A bracing link on a pipe robot swings slowly through 33 degrees beside a 6 mm frame plate, and needs a fixed pivot in the plate's 10.1 mm hole. Measured outward from the plate's outer face, the link's plastic bush lies from 10.5 to 18.5 mm; it was bored 14 mm and closes by up to 0.1 mm once pressed in, and it brings a side load of up to 1,300 N at 14.5 mm. Behind the plate only 7 mm are free before the robot's body, everything is wet with sewage, and 40 are needed a year.

The load hangs 14.5 mm outside a thin plate: 1,300 N × 14.5 mm is 19 N m. A plain 10 mm pin would bend at about 190 MPa. I give it a 26 mm collar that a nut pulls against the plate. The moment then acts over 12.5 mm and puts some 1,500 N into the M10 thread, about 26 MPa.

The collar is 10.3 mm long, which also sets the bush's distance. The journal is 13.78 mm, leaving about 0.12 mm of play in the closed bush, and 8.5 mm long, so a washer and lock nut tighten on its end and not on the plastic.

The inner thread reaches 6.5 mm past the plate, enough for a thin nut in the 7 mm. A 5 mm hexagon socket in the outer end holds the pin while nuts are turned. It is turned from 303 stainless.

CAD program (build123d, mm):

```python
"""Pivot pin."""

import math
from build123d import *

SIDE_X = 82
PLATE = 6
SIDE_OUT = SIDE_X + PLATE
LINK_X = 100
UP = (0, 0, 1)
COARSE = {3: 0.5, 4: 0.7, 5: 0.8, 6: 1, 8: 1.25, 10: 1.5, 12: 1.75, 14: 2}
HOLE_TABLE = []  # every hole of the pieces built so far, as on a drawing


def at(point, z=UP, x=None):
    return Plane(origin=point, x_dir=x, z_dir=z).location


def polar(r, angle, centre=(0, 0)):
    return centre[0] + r * math.cos(math.radians(angle)), centre[1] + r * math.sin(math.radians(angle))


def outline(*corners):
    """A face from its corners. A third number rounds the corner, or chamfers it if negative."""
    points, ends = [Vector(*c[:2]) for c in corners], []
    for k, corner in enumerate(corners):
        size = corner[2] if len(corner) > 2 else 0
        p = points[k]
        a, b = (points[k - 1] - p).normalized(), (points[(k + 1) % len(points)] - p).normalized()
        half = math.radians(a.get_angle(b)) / 2
        back = size / math.tan(half) if size > 0 else -size
        ends.append((p + a * back, p + (a + b).normalized() * (size / math.sin(half) - size) if size > 0 else None, p + b * back))
    edges = []
    for (start, middle, end), following in zip(ends, ends[1:] + ends[:1]):
        if (end - start).length > 1e-6:
            edges.append(Edge.make_three_point_arc(start, middle, end) if middle else Edge.make_line(start, end))
        if (following[0] - end).length > 1e-6:
            edges.append(Edge.make_line(end, following[0]))
    face = Face(Wire(edges))
    return face if face.normal_at().Z > 0 else -face


def turned(*corners, axis=Axis.Z):
    """Half the section of a round piece, from (diameter, position) corners. A third number is a chamfer, or a radius if negative."""
    face = outline(*[(c[0] / 2, c[1], -c[2] if len(c) > 2 else 0) for c in corners])
    return face if axis == Axis.Y else Plane.XZ * face


def tap_drill(d, pitch):
    return round(d - pitch + 0.01, 1) if d - pitch < 10 else round(d - pitch - 0.01, 1) if d < 14.5 else round((d - pitch) * 2) / 2


def before_reaming(d):
    return round(d - 0.2, 1) if d <= 13 else math.ceil((d - 0.6) * 2 - 1e-6) / 2


def hole(kind, points, along, d, depth, through=False, pitch=None, pilot=None, sink=0, counterbore=None):
    """Cuts holes that start at the points. kind: drill, flat (flat-bottomed), tap, ream or bore; pilot: how deep the drill before it goes."""
    core, bottom = d, depth
    if kind == "tap":
        pitch = pitch or COARSE[d]
        core, bottom = tap_drill(d, pitch), pilot or depth + (0 if through else round(3 * pitch, 1))
    elif kind == "ream" and not through or pilot:
        core, bottom = before_reaming(d), pilot or depth + 0.6
    if kind in ("ream", "bore"):
        sink = sink or d + (0.6 if d < 10 else 1)
    mouth = [(sink, 0), (d, (d - sink) / 2)] if sink else [(d, 0)]
    if counterbore:
        mouth = [(counterbore[0], 0), (counterbore[0], -counterbore[1]), (d, -counterbore[1])]
    point = 0 if through or kind in ("flat", "bore") else core / 2 / math.tan(math.radians(59))
    below = [(core, -depth), (core, -bottom)] if bottom > depth else []
    cutter = Solid.revolve(turned((0, 0), *mouth, (d, -depth), *below, (0, -bottom - point)), 360, Axis.Z)
    with Locations(*[at(p, -Vector(along)) for p in points]):
        add(cutter, mode=Mode.SUBTRACT)
    HOLE_TABLE.extend(dict(kind=kind, at=tuple(p), along=tuple(along), d=d, depth=depth, through=through, pitch=pitch, core=core, bottom=bottom,
                           sink=sink, counterbore=counterbore) for p in points)


def key_socket(z, way, across, depth):
    """A broached hexagon socket in the end of a pin along z."""
    hole("drill", [(0, 0, z)], (0, 0, way), across + 0.2, depth + 2)
    face = outline(*[polar((across + 0.1) / math.sqrt(3), 60 * k) for k in range(6)])
    extrude(Plane.XY.offset(z) * face, depth, dir=(0, 0, way), mode=Mode.SUBTRACT)


PIN_KEY = (5, 4)
PIVOT_FLANGE, PIVOT_BUSH_L = 1.5, 8
PIVOT_SHOULDER = LINK_X - PIVOT_FLANGE - SIDE_OUT - 0.2
PIVOT_NUT = PIVOT_SHOULDER + PIVOT_BUSH_L + 0.5
PIVOT_IN, PIVOT_OUT = -12.5, 35

with BuildPart() as part:
    revolve(turned((0, PIVOT_IN), (10, PIVOT_IN, 1.1), (10, 0), (26, 0, 0.5), (26, PIVOT_SHOULDER, 1), (13.78, PIVOT_SHOULDER),
                   (13.78, PIVOT_NUT, 0.3), (10, PIVOT_NUT), (10, PIVOT_OUT, 1.1), (0, PIVOT_OUT)), Axis.Z)
    key_socket(PIVOT_OUT, -1, *PIN_KEY)

result = part.part
```
